The squeegee bar of a scrubbing robot is a shallow curved channel, open below, that holds two rubber blades. This part is its roof, to which the bar's other metal parts are welded. 600 a year.

Datum: the centre of the suction tube, 40 mm outside, which passes through it.
- Rear wall: its inner face has a radius of 598 mm and lies 28 mm behind the datum at the middle. It reaches 335 mm to each side.
- Front wall: its rear face has a radius of 967 mm and lies 28 mm ahead at the middle. It reaches 330 mm to each side. Both walls bulge rearwards.
- M8 clamping screws pass 133 mm to each side, 12 mm ahead.
- Wall-roller posts with 8 mm spigots stand 304 mm out, 66 mm ahead.
- The bar is held at two studs, 86 mm out. A roller may catch with 625 N, lengthwise.
- Always wet.

All its neighbours meet it in one plane, so a flat laser-cut plate does the job, and its edges become the welding jig: the two rolled walls are held against them and keep the right curves.

The plate is a crescent, 56 mm deep at the middle and narrowing to the ends. Its ends are level with those of the two walls. The holes are 40.2 and 8.2 mm for the welded tube and spigots, which locates them, and 9 mm for the clamping screws.

Thickness is 3 mm. A roller caught at 625 N bends the bar with 625 × 218 mm = 136 N m at the stud. There the plate is 54 mm deep and would carry about 95 MPa alone; the walls lower that. 304 needs no coating on welded joints that stay wet.

CAD program (OpenSCAD, mm):

```openscad
// Bar top. The datum, the suction tube's centre, lies at x = 0, y = -262. y runs forward, and z up from the plate's underside.

$fn = 96;

CLEAR_8 = 9;  // clearance hole
BAR_REAR = [-292, 600];
BAR_FRONT = [-232, 965];
BAR_HALF = 335;
BAR_T = 3;
STRIP_T = 2;
STUB_Y = -262;
STUB_D = 40;
LEVER_AT = [133, -250];
ROLLER_AT = [304, -196];

eps = 0.01;

function polar(r, degrees, centre = [0, 0]) = centre + r * [cos(degrees), sin(degrees)];

function arc_centre(arc) = [0, arc[0] + arc[1]];

function arc_angle(arc, x, inset = 0) = asin(x / (arc[1] - inset));

// Points from -half to half, or back again with a negative half.
function arc_edge(arc, inset, half, steps = 96) = [
    for (i = [0 : steps])
        polar(arc[1] - inset, (2 * i / steps - 1) * arc_angle(arc, half, inset) - 90, arc_centre(arc))
];

module crescent(inset, half) {
    polygon(concat(
        arc_edge(BAR_REAR, inset, half),
        arc_edge(BAR_FRONT, -inset, -(half - 4))
    ));
}

module holes(d, low, high, places = [[0, 0]]) {
    for (p = places)
        translate([p[0], p[1], low - eps])
            cylinder(d = d, h = high - low + 2 * eps);
}

// Both halves of a plan.
function whole(p) = [p, [-p[0], p[1]]];

difference() {
    linear_extrude(BAR_T)
        crescent(STRIP_T, BAR_HALF - 1);
    holes(STUB_D + 0.2, 0, BAR_T, [[0, STUB_Y]]);
    holes(CLEAR_8, 0, BAR_T, whole(LEVER_AT));
    holes(8.2, 0, BAR_T, whole(ROLLER_AT));
}
```
